A camera head of about 9 kg stands on a short aluminium post, a square tube 120 mm outside with 4 mm walls. Design the part that closes the post's upper end and takes the head. Everything is measured from the post's axis.

The head's foot is 166 mm square. Its four M6 screws, on a 128 mm square, reach 8 mm below the foot. Two 4 × 12 mm dowels at ±48 mm on the cross axis set its bearing; they stay in your part when the head comes off and stand 5 mm proud. An O-ring under the foot presses on a ring between 79.5 and 83.5 mm in diameter, which must be flat and unbroken.

From inside the post we fit a slip ring with a 44.5 mm flange, and four M4 sunk screws on a 50 mm circle. Leads pass there too. Rain runs over the outside. Sideways shocks bring 30 N m. One per robot, 60 robots a year.

The plate joins a welded post to a head that must come off, so it needs an alloy that welds well and enough thickness for threads. It is 8 mm 5052-H32, laser-cut, then tapped and reamed.

The M6 holes at 64 mm lie just outside the 120 mm tube. A 150 mm square leaves 11 mm from their centres to the edge, and the corners have the same 11 mm radius. The screws use all 8 mm of thread. In a 30 N m shock, the two on one side share 30,000 / 128 = 234 N.

The central opening is 70 mm. It clears the slip ring and the heads of the M4 screws, and leaves almost 5 mm of flat face inside the O-ring's track.

The dowel holes are 3.98 mm, 0.02 mm under the pins, so the dowels are pressed in and stay when the head is lifted off.

The model, in CadQuery:

```python
"""Riser top."""

import cadquery as cq

SIDES = (-1, 1)
GRIP = 0.02


def grid(w, h): return [(i * w / 2, j * h / 2) for i in SIDES for j in SIDES]


RISER_TOP = (150, 8)
RISER_PORT = 70
FLANGE_BOLTS = grid(128, 128)
BASE_DOWELS = [(-48, 0), (48, 0)]
BASE_DOWEL = (4, 12)
BASE_DOWEL_SEAT = BASE_DOWEL[0] - GRIP  # the riser top is reamed under size and holds its dowels


result = (
    cq.Workplane("XY")
    .rect(RISER_TOP[0], RISER_TOP[0])
    .extrude(RISER_TOP[1])
    .edges("|Z")
    .fillet(11)
    .cut(cq.Workplane("XY").circle(RISER_PORT / 2).extrude(RISER_TOP[1]))
    .cut(cq.Workplane("XY").pushPoints(FLANGE_BOLTS).circle(6 / 2).extrude(RISER_TOP[1]))
    .cut(cq.Workplane("XY").pushPoints(BASE_DOWELS).circle(BASE_DOWEL_SEAT / 2).extrude(RISER_TOP[1]))
)
```
